Two of these, one on each finger of an electric gripper, hold a sauce ladle by its flat steel handle, 7 mm thick and 16 mm wide, which must not turn or slip sideways while a robot dips and pours. Measured from the gripper's middle plane with the handle gripped, each finger ends in a flat 14 mm wide that reaches from 5.5 to 21 mm, with two M3 threads 16.5 mm out and 7.6 mm apart, and the handle runs on past it at right angles to that flat. The grip is up to 235 N, the tips meet sauce and washing-up, and pairs are ordered a few at a time.

A flat jaw would hold the handle by friction alone, so each tip has a channel 16.1 mm wide and 3 mm deep. The two channels take 6 of the handle's 7 mm, which leaves 1 mm between the tips, and the jaws still close on the handle. A 1 mm chamfer on the channel's edges leads it in.

The tip is an L. Its foot, 9 mm high, lies on the finger's flat; two M3 screws are sunk 3.5 mm into it. The blade is 22 mm wide and 33 mm long with the foot, for a long hold on the handle. Behind the channel it is 5.5 mm thick: with all 235 N at its end, 24 mm above the foot, the stress is 235 x 24 / 111 = 51 MPa, even without the channel's walls. A 4 mm radius joins blade and foot.

Stainless 304 stands up to sauce and washing. For small lots the L is milled from flat bar, then tumbled to take off sharp edges.

The model, in FreeCAD:

```python
"""Fingertip. x runs from the gripper's middle plane, and z from the robot's tool face: the finger's flat lies at z = 141."""

import math
import FreeCAD as App
import Part
from FreeCAD import Vector

TIP_SEAT, TIP_FOOT, TIP_LENGTH, TIP_REACH, TIP_BLADE, TIP_W, TIP_SCREW = 141, 9, 33, 21, 5.5, 22, (3, 10)
HANDLE = 7
HANDLE_W, CHANNEL_PLAY, CHANNEL_DEPTH, CHANNEL_LEAD = 16, 0.1, 3, 1  # the handle lies in a channel of each fingertip

CLEARANCE = {2: 2.4, 2.5: 2.9, 3: 3.4, 4: 4.5, 5: 5.5, 6: 6.6, 8: 8.5}
CAP_HEAD = {2: 3.8, 3: 5.5, 4: 7, 5: 8.5, 6: 10, 8: 13}


def counterbored(places, d, depth, head_depth):
    tools = []
    for place in places:
        tools.append(Part.makeCylinder(CLEARANCE[d] / 2, depth + 0.2, place - Vector(0, 0, depth + 0.1)))
        tools.append(Part.makeCylinder((CAP_HEAD[d] + 0.5) / 2, head_depth + 0.1, place - Vector(0, 0, head_depth)))
    return tools


def tip_holes():
    d = TIP_SCREW[0]
    return counterbored([Vector(TIP_REACH - 4.5, y, TIP_SEAT + TIP_FOOT) for y in (-3.8, 3.8)], d, TIP_FOOT, d + 0.5)


def fingertip_side():
    face, back, step = HANDLE / 2 - CHANNEL_DEPTH, HANDLE / 2 + TIP_BLADE, TIP_SEAT + TIP_FOOT
    y, top, radius = -TIP_W / 2, TIP_SEAT + TIP_LENGTH, 4
    start, end = Vector(back + radius, y, step), Vector(back, y, step + radius)
    reach = radius * (1 - math.sqrt(0.5))
    corner = Part.Arc(start, Vector(back + reach, y, step + reach), end).toShape()
    outline = Part.makePolygon([
        end,
        Vector(back, y, top),
        Vector(face, y, top),
        Vector(face, y, TIP_SEAT),
        Vector(TIP_REACH, y, TIP_SEAT),
        Vector(TIP_REACH, y, step),
        start,
    ])
    return Part.Face(Part.Wire(outline.Edges + [corner]))


face, half = HANDLE / 2 - CHANNEL_DEPTH, (HANDLE_W + CHANNEL_PLAY) / 2
wall = [(HANDLE / 2, half), (face + CHANNEL_LEAD, half), (face, half + CHANNEL_LEAD)]
part = fingertip_side().extrude(Vector(0, TIP_W, 0))

outline = [Vector(x, y, TIP_SEAT) for x, y in wall + [(x, -y) for x, y in reversed(wall)]]
channel = Part.Face(Part.makePolygon(outline + outline[:1])).extrude(Vector(0, 0, TIP_LENGTH))
part = part.cut(channel)

for tool in tip_holes():
    part = part.cut(tool)

result = part.removeSplitter()
Part.show(result)
```
